A lever latch clamps the lid of a portable grill. This link joins the lever to the lid and must also be the latch's spring. Datum: midway between the lever's two eyes, latch shut; x points out from the grill, z up.
- Lever: 17 mm over its cheeks, with a 2.6 mm eye in each. The ends may reach in to 2 mm from the middle.
- Lid: a flat step at z = 35.6, from x = 4.3 to 10.6, bounded inside by a rising wall. Its rim stands out to x = 13.1 and hangs down to z = 27.4.
- Pull when shut: about 100 N, rising to 117 N as the lever passes its dead centre, and to 150 N there on a high rim.
- It swings clear by hand when the lever is lifted.
- Outdoors, warm; 300,000 a year.

A straight link would be too stiff to pass a dead centre, so the wire is cranked. In the shut latch it runs from the eyes out to x = 19.6, rises past the lid's rim with 5 mm to spare, and comes back over the step as a hook 19 mm wide. The pull opens these bends, and that is the spring.

The lower knee lies about 15 mm from the line of pull. At 150 N each side sees 75 × 15 / 1.05 = 1,070 MPa in 2.2 mm wire, which spring-hard 301 stainless bears. At 1.8 mm the same pull would give over 1,900.

The model shows the wire unloaded, as it is to be bent. Bent to the shape that it has in the shut latch, it would only touch the step and not pull at all. Each lower knee is therefore bent 5° tighter than that. That shortens the reach by 15 × 0.087 = 1.3 mm, and at about 67 N/mm the wire then pulls with some 90 N on bare rims. Their enamel stretches it a little further, to about 100 N.

The hook slopes down inward by 18° in the shut latch and by 23° unloaded, so its crosspiece meets the step first. At the eyes the loop is 25 mm wide, clear of the lever. The ends turn inward and stop 5 mm apart, so they can be sprung into the eyes without a ferrule. All bends have an inside radius of 1.5 wire diameters, for a CNC bender.

The model, in CadQuery:

```python
"""Latch bail, drawn unloaded. The shut latch stretches it."""

from math import radians, tan
import cadquery as cq

LID_T = 0.5
COOK_LEDGE_Z, COOK_LEDGE_R = -10.5, 168.5
WALL_LEAN = 12


def wall_r(z):
    return COOK_LEDGE_R + (z - COOK_LEDGE_Z) * tan(radians(WALL_LEAN))


LATCH_Z = -29
EYE_X = 6
EYE_Z = -5
BAIL_D, BAIL_BEND, BAIL_EYE_W, BAIL_HOOK_W, BAIL_GAP = 2.2, 4.4, 25, 19, 5
HOOK_R, KNEE_R, KNEE_Z, HOOK_SLOPE = 175.5, 189, -11, 18  # in the shut latch
BAIL_PRELOAD = 5  # degrees by which the shut latch opens each lower knee on bare rims
LATCH_SEAT = cq.Location((wall_r(LATCH_Z), 0, LATCH_Z), (0, 1, 0), WALL_LEAN)


def bail_corners():
    """The unloaded wire's corners, from the middle of the lever's eyes, with the bowl's radius along x."""
    eye = cq.Vector((LATCH_SEAT * cq.Location((EYE_X, 0, EYE_Z))).toTuple()[0])
    hook_z = LID_T + BAIL_D / 2
    side = [(eye.x, BAIL_GAP / 2, eye.z), (eye.x, BAIL_EYE_W / 2, eye.z), (KNEE_R, BAIL_HOOK_W / 2, KNEE_Z),
            (KNEE_R, BAIL_HOOK_W / 2, hook_z + (KNEE_R - HOOK_R) * tan(radians(HOOK_SLOPE))), (HOOK_R, BAIL_HOOK_W / 2, hook_z)]
    # all above the lower knees turns inward about them
    tighten = cq.Location((KNEE_R, 0, KNEE_Z), (0, 1, 0), -BAIL_PRELOAD) * cq.Location((-KNEE_R, 0, -KNEE_Z))
    side[3:] = [(tighten * cq.Location(p)).toTuple()[0] for p in side[3:]]
    return [cq.Vector(p) - eye for p in side + [(x, -y, z) for x, y, z in side[::-1]]]


corners = bail_corners()
wire = cq.Wire.makePolygon(corners).fillet(BAIL_BEND)
bail = cq.Workplane("ZX", origin=corners[0].toTuple()).circle(BAIL_D / 2).sweep(wire)

result = bail
```
